Please design the belt pulley for a 1.3 kW servo motor. It drives an AT5 belt, 32 mm wide, which is guided at its far end and has to travel 135 mm per turn.

It sits on a plain steel shaft end, 22 h6 and 40 long, with no keyway. At the back the shaft steps up to 25.5 mm, and that shoulder is your stop and your datum. The belt's middle runs 22.5 mm in front of it.

Torque is 8.34 N m continuous and 23.3 N m peak, reversing all day, at up to 3,000 rpm. Play on the shaft would show up as position error. Radial load is 686 N. We need 8,000 a year.

135 mm at 5 mm pitch is 27 teeth, 41.75 mm over the tips. The grooves are 1.1 deep and 2.7 wide at the floor, with 25 degree flanks.

Without a keyway the torque has to go through friction, and a shrink fit does that without play. The bore is 21.96 mm. Held to JS7 it is at least 0.016 tight, about 53 MPa. That holds 53 × 0.1 × π × 22 × 39 × 11 = 157 N m, nearly seven times the peak.

I turn it from C45 bar and hob the teeth straight through, which works because there are no flanges; the belt is guided elsewhere. A length of 45 mm centres on the belt and leaves 6.5 mm each side for it to wander. Edges are broken by 0.5, and the one in the bore helps the hot pulley onto the shaft.

CAD program (CadQuery, mm):

```python
"""Pulley."""

import math
import cadquery as cq

SHRINK = 0.04
PULLEY_D = 41.75
PULLEY_L = 45
PULLEY_TEETH = 27
GROOVE_DEPTH, GROOVE_FLOOR, GROOVE_FLANK, PULLEY_EDGE = 1.1, 2.7, 25, 0.5
SHAFT_D = 22


def slope(angle):
    return math.tan(math.radians(angle))


def revolved(corners):
    """The solid revolved about z, from (diameter, z) corners."""
    return (
        cq.Workplane("XZ")
        .polyline([(d / 2, z) for d, z in corners])
        .close()
        .revolve(360, (0, 0, 0), (0, 1, 0))
    )


PULLEY_BORE = SHAFT_D - SHRINK

bore, edge = PULLEY_BORE, PULLEY_EDGE
root, mouth = PULLEY_D / 2 - GROOVE_DEPTH, GROOVE_FLOOR + 2 * GROOVE_DEPTH * slope(GROOVE_FLANK)

groove = (
    cq.Workplane("XY")
    .polyline([(root, -GROOVE_FLOOR / 2), (PULLEY_D / 2, -mouth / 2), (PULLEY_D / 2, mouth / 2), (root, GROOVE_FLOOR / 2)])
    .close()
    .extrude(PULLEY_L)
    .val()
)
grooves = (
    cq.Workplane("XY")
    .polarArray(0, 0, 360, PULLEY_TEETH)
    .eachpoint(lambda loc: groove.moved(loc))
)

pulley = revolved([(bore + 2 * edge, 0), (PULLEY_D - 2 * edge, 0), (PULLEY_D, edge), (PULLEY_D, PULLEY_L - edge), (PULLEY_D - 2 * edge, PULLEY_L),
                   (bore + 2 * edge, PULLEY_L), (bore, PULLEY_L - edge), (bore, edge)]).cut(grooves)

result = pulley
```
